Soft ceramic fibre plugs keep the heat inside a quartz furnace tube. After a run, once the tube is cool, the operator pulls each plug out with a long hook. The plug needs something to pull on.

- Plug: 70 mm across, 60 mm long, with two 5 mm holes right through, 24 mm apart.
- Hook: 6 mm rod.
- Pull: up to 5 N. The fibre is weak, so the load must not hang on its front face alone.
- Temperature in use: in air or process gas at room pressure, up to 1100 °C continuously and 1200 °C at the peak; in vacuum, up to 1000 °C. Nothing may flake off or evaporate onto wafers.
- It must fit through the plug's holes and then stay in.

Annual quantity: 80.

The holes run through the whole plug, so I thread one wire loop through both and let it bear on the back face. The pull then presses the fibre together and doesn't tear it.

FeCrAl wire stands 1200 °C and, in air, forms a tight alumina skin. Without that skin it would give off chromium in hot vacuum, so each loop, once closed in its plug, is fired in air at 1050 °C for 8 hours, with no wafers in the tube, before its first run. At 1.6 mm it slides easily through the 5 mm holes and can still be closed by hand with pliers. The pull comes only when the tube is cool: 5 N at the middle of the 40 mm bar gives 50 N mm, or about 124 MPa, which cold FeCrAl bears easily.

The loop stands 20 mm out in front. Inside it is 38.4 mm wide and 19 mm deep, so a 6 mm hook finds it without careful aim. The corners have a 2.5 mm radius. Behind the plug the two ends are bent toward each other and stop 1 mm apart, so there is no weld to make through the fibre.

With straight legs, nothing keeps the loop out in front: a push slides it 19 mm back, until its bar lies on the plug and the hook can't get in. So each leg steps 8 mm outward right at the plug's front face, and can't slip into its hole.

The model, in build123d:

```python
"""Plug eye."""

from build123d import *

CUT = Mode.SUBTRACT
PLUG_L = 60
EYE_WIRE = 1.6
EYE_HALF = 12
EYE_BEND = 2.5
EYE_BACK = -(PLUG_L + EYE_WIRE) / 2
EYE_FACE = -EYE_BACK
EYE_SIDE = EYE_HALF + 8  # each leg steps out at the plug's front face, so that a push can't slide the loop back
EYE_FRONT = PLUG_L / 2 + 20
EYE_WAY = [(x, 0, z) for x, z in (
    (0.5, EYE_BACK), (EYE_HALF, EYE_BACK), (EYE_HALF, EYE_FACE), (EYE_SIDE, EYE_FACE), (EYE_SIDE, EYE_FRONT),
    (-EYE_SIDE, EYE_FRONT), (-EYE_SIDE, EYE_FACE), (-EYE_HALF, EYE_FACE), (-EYE_HALF, EYE_BACK), (-0.5, EYE_BACK),
)]


def bent(points, d, bore, radius):
    """Tube or wire bent through its corner points."""
    with BuildLine() as path:
        FilletPolyline(*points, radius=radius)
    with BuildSketch(Plane(points[0], z_dir=Vector(points[1]) - Vector(points[0]))) as section:
        Circle(d / 2)
        if bore:
            Circle(bore / 2, mode=CUT)
    sweep(section.sketch, path.wire())


with BuildPart() as eye:
    bent(EYE_WAY, EYE_WIRE, 0, EYE_BEND)

result = eye.part
```
